- Two of these stand on the rear of a 4.45 t loaded machine, for towing it out when it is stuck.
- Design pull: the machine's weight shared by both, 22 kN each, up to 30 degrees to either side.
- It stands on a vertical 5 mm steel sheet. Datum: that sheet's outer face and the eye's mid-height.
- Behind the datum height a horizontal rib takes the pull on to the frame.
- Space on the sheet ends 66 mm above the datum and 60 mm below.
- Must take a hook or shackle pin up to 32 mm thick.
- Outdoors, often muddy, and knocked by chains.
- 40 a year.

A flat lug cut from 15 mm S355 plate does the job with one laser cut and no bending. It is welded on edge across the rib.

The hole is 36 mm, so a 32 mm hook passes with some play. Its centre stands 38 mm off the sheet. The outer radius of 34 leaves 16 mm of metal round the hole: 22 kN over 2 x 16 x 15 mm is 46 MPa.

The side pull decides the thickness. 11 kN acts at the hole's outer edge, 56 mm off the sheet, and bends the 110 mm foot with 616 N·m, or 149 MPa on 4,125 mm³. Across the hole's centre, 18 mm from the load, 19.4 mm of metal is left on each side: it gives 136 MPa, and the straight pull adds 33. The worst section lies 7 mm nearer the sheet, with 152 MPa and 26. The foot fits between the limits above and below. The sides run straight from the foot to the rounded end.

The part in build123d (millimetres):

```python
"""Tow eye."""

import math
from build123d import *

TOW_EYE_T = 15


def outline(corners):
    """A sketch through corners (x, y), or (x, y, radius) where one is rounded."""
    with BuildSketch(mode=Mode.PRIVATE) as shape:
        Polygon(*[corner[:2] for corner in corners], align=None)
        for x, y, radius in (corner for corner in corners if len(corner) == 3):
            fillet(shape.vertices().sort_by_distance((x, y, 0))[0], radius)
    return shape.sketch


def polar(centre, reach, angle):
    return centre[0] + reach * math.cos(math.radians(angle)), centre[1] + reach * math.sin(math.radians(angle))


def round_about(before, centre, radius, after):
    """The corner (x, y, radius) of an anticlockwise outline that runs round a pin at that radius."""
    def tangent(point, way):
        bearing = math.degrees(math.atan2(point[1] - centre[1], point[0] - centre[0]))
        return bearing + way * math.degrees(math.acos(radius / math.dist(point[:2], centre)))
    start = tangent(before, 1)
    sweep = (tangent(after, -1) - start) % 360
    return (*polar(centre, radius / math.cos(math.radians(sweep / 2)), start + sweep / 2), radius)


def holes(points, d, mode=Mode.SUBTRACT):
    with Locations(*points):
        Circle(d / 2, mode=mode)


with BuildPart() as eye:
    with BuildSketch(Plane.XZ):
        add(outline([(0, -55), (0, 55), round_about((0, 55), (-38, 0), 34, (0, -55))]))
        holes([(-38, 0)], 36)
    extrude(amount=TOW_EYE_T / 2, both=True)

result = eye.part
```
